A cover is needed for the cable outlet on top of a motor. It keeps dust out, presses a rubber seal into place and forms the upper half of the cord grip, which has to hold a 60 N pull. It is fitted from above.

Measured from the stator's rear end (x = 0, positive rearward) and the seat behind it (height 0):
- The seat is 33 mm wide and ends at x = 15.5. Nothing may pass x = 16.5 or rise above 13 mm.
- Cable 6.5 mm across, axis 6 mm high, leaving forward.
- Seal: 10 mm wide with a round top 11 mm high, x = −3.3 to −1.8; then a rim 12 mm wide to x = −0.8. It wants about 0.5 mm of squeeze.
- Lower clamp: plate 28.4 mm wide, 1.8 thick, x = −0.8 to 8.8. Its jaws at x = −0.7 to 0.5 and 2.5 to 3.7 end 5.7 mm high and bite 0.6 mm.
- Two M3 × 8 socket screws at x = 5.5, 11 mm either side, with 4.5 mm of thread below the seat.

Yearly need: 50,000.

Everything on this cover can be drawn vertically, so a simple two-part mould makes it, in glass-filled nylon that resists creep under the screws.

It is 33 mm wide, 20 long and 13 high, with 1.5 mm walls. It laps 4.5 mm over the stator to reach round the seal. The front wall is 2.5 mm thick at the foot, to hold the seal. Its opening is 9.5 mm wide and 10.25 high, which squeezes the rubber by 0.5 mm across and 0.75 from above. Being open at the foot, it needs no slide in the mould.

Two ribs hang from the roof directly above the clamp's jaws. They end 6.3 mm above the seat and bite 0.6 mm into the sheath, leaving 5.3 mm for the cable.

The screw seats lie 3.5 mm up, since an 8 mm screw has 4.5 mm of thread below. Their bosses stand on the clamp's plate, so the screws close a solid stack and cannot bend the roof. The seats are 6.4 mm wide and open to the sides.

The model, in FreeCAD:

```python
"""Cable cover."""

import math

import FreeCAD as App
import Part
from FreeCAD import Vector

FRAME = 86  # NEMA 34
HEIGHT = 99
MOULD_DRAFT = 1
COVER_AT, COVER_L, COVER_W = 97, 20, 33
COVER_H = HEIGHT - FRAME
COVER_TOP_W, COVER_TOP_FROM, COVER_TOP_TO = 13, 1.2, 13.5
COVER_SKIRT, COVER_BACK_H, COVER_EDGE_R = 1.8, 6.5, 0.5
COVER_WALL, COVER_FRONT_T, COVER_BOSS_T = 1.5, 2.5, 1.3
COVER_SCREW_AT, COVER_SCREW_PITCH = 107, 22
COVER_SCREW_HOLE = 3.4
SCREW_SEAT_H, SCREW_SEAT_W = 3.5, 6.4
CABLE_D = 6.5
CABLE_H = 6
GROMMET_W = 10
GROMMET_RIM = 1
GROMMET_SQUEEZE = 0.5  # across it, and half as much again from above: 15% of the rubber
JAWS_AT = (3.8, 7)
JAW_T = 1.2
JAW_BITE, JAW_GAP = 0.6, 0.6
CLAMP_T = 1.8


def lean(height, angle):
    return height * math.tan(math.radians(angle))


def polygon(points):
    """A closed wire through the points."""
    return Part.makePolygon(points + points[:1])


COVER_SCREW_SIDES = (-COVER_SCREW_PITCH / 2, COVER_SCREW_PITCH / 2)


def cover_block(inset=0.0):
    """The cover's outer shape, or the room inside its wall; x runs to the rear from its front foot, z is up."""
    half, draft = COVER_W / 2, lean(COVER_BACK_H, 2 * MOULD_DRAFT)
    shoulder = [(half + lean(COVER_H, 2 * MOULD_DRAFT), -COVER_H), (half - lean(COVER_SKIRT, 2 * MOULD_DRAFT), COVER_SKIRT), (COVER_TOP_W / 2, COVER_H)]
    outline = shoulder + [(-y, z) for y, z in shoulder[::-1]]
    across = Part.Face(polygon([Vector(-COVER_L, y, z) for y, z in outline]))
    outline = [(-COVER_TOP_FROM, -COVER_H), (COVER_L + lean(COVER_H, 2 * MOULD_DRAFT), -COVER_H), (COVER_L - draft, COVER_BACK_H),
               (COVER_TOP_TO, COVER_H), (COVER_TOP_FROM, COVER_H)]
    along = Part.Face(polygon([Vector(x, -COVER_W, z) for x, z in outline]))
    if inset:
        across = across.makeOffset2D(-inset, join=2)
        along = along.makeOffset2D(-inset, join=2)
    block = across.extrude(Vector(3 * COVER_L, 0, 0)).common(along.extrude(Vector(0, 2 * COVER_W, 0)))
    return block.common(Part.makeBox(3 * COVER_L, 2 * COVER_W, 2 * COVER_H, Vector(-COVER_L, -COVER_W, 0)))


def arch(width, centre, foot=0.0):
    """An opening with a round top about the height centre, whose sides spread a little toward its foot."""
    half, slope = width / 2, 2 * MOULD_DRAFT
    spring = (half * math.cos(math.radians(slope)), centre + half * math.sin(math.radians(slope)))
    sole = spring[0] + lean(spring[1] - foot, slope)
    left, right = Vector(0, -spring[0], spring[1]), Vector(0, spring[0], spring[1])
    sides = Part.makePolygon([left, Vector(0, -sole, foot), Vector(0, sole, foot), right])
    top = Part.Arc(right, Vector(0, 0, centre + half), left).toShape()
    return Part.Face(Part.Wire(sides.Edges + [top]))


COVER_SCREW_X = COVER_SCREW_AT - COVER_AT


def seat_outline(side, radius, height):
    """Outline of one screw seat, round about its screw and running out past the cover's side."""
    near, far = COVER_SCREW_X - radius, COVER_SCREW_X + radius
    start, end = Vector(near, side, height), Vector(far, side, height)
    tip = Vector(COVER_SCREW_X, side - math.copysign(radius, side), height)
    rest = Part.makePolygon([end, Vector(far, 3 * side, height), Vector(near, 3 * side, height), start])
    return Part.Wire([Part.Arc(start, tip, end).toShape()] + rest.Edges)


def seat_slots(width, height):
    """The two screw seats, open toward the sides, which widen upward from the given height."""
    radius = width / 2
    return [Part.makeLoft([seat_outline(y, radius, height),
                           seat_outline(y, radius + lean(COVER_H, MOULD_DRAFT), height + COVER_H)], True, True)
            for y in COVER_SCREW_SIDES]


def jaws(width, root, way):
    """Two ribs across the cable that rise from the height root (way 1) or hang from it (way -1), hollowed to bite into the sheath"""
    tip = CABLE_H - way * JAW_GAP / 2
    ribs = []
    for x in JAWS_AT:
        sections = []
        for z, grow in ((tip, 0), (root, lean(abs(root - tip), MOULD_DRAFT / 2))):
            x0, x1, y = x - grow, x + JAW_T + grow, width / 2 + grow
            sections.append(polygon([Vector(x0, -y, z), Vector(x1, -y, z), Vector(x1, y, z), Vector(x0, y, z)]))
        ribs.append(Part.makeLoft(sections, True, True))
    sheath = Part.makeCylinder(CABLE_D / 2, COVER_L, Vector(0, 0, CABLE_H + way * JAW_BITE), Vector(1, 0, 0))
    return [rib.cut(sheath) for rib in ribs]


def cover_room():
    """The hollow under the cover, round its jaws and the bosses of its screws, which stand on the cable clamp"""
    room = cover_block(COVER_WALL)
    rise = lean(COVER_H, MOULD_DRAFT)
    front = Part.Face(polygon([Vector(x, -COVER_W, z) for x, z in (
        (-COVER_L, -COVER_H), (COVER_FRONT_T - rise, -COVER_H), (COVER_FRONT_T + rise, COVER_H), (-COVER_L, COVER_H))]))
    room = room.cut(front.extrude(Vector(0, 2 * COVER_W, 0)))
    room = room.cut(seat_slots(SCREW_SEAT_W + 2 * COVER_BOSS_T, CLAMP_T))
    return room.cut(jaws(COVER_W, COVER_H, -1))


def cover_opening():
    """The way through the front wall, which the grommet fills."""
    face = arch(GROMMET_W - GROMMET_SQUEEZE, CABLE_H - GROMMET_SQUEEZE)
    return face.extrude(Vector(COVER_FRONT_T + GROMMET_RIM, 0, 0))


cover = cover_block()
cover = cover.makeFillet(COVER_EDGE_R, [e for e in cover.Edges if e.CenterOfMass.z > 0.01])
cover = cover.cut(cover_room()).cut(cover_opening())
cover = cover.cut(seat_slots(SCREW_SEAT_W, SCREW_SEAT_H))
cover = cover.cut([Part.makeCylinder(COVER_SCREW_HOLE / 2, COVER_H, Vector(COVER_SCREW_X, y, 0)) for y in COVER_SCREW_SIDES])

result = cover.removeSplitter()
Part.show(result)
```
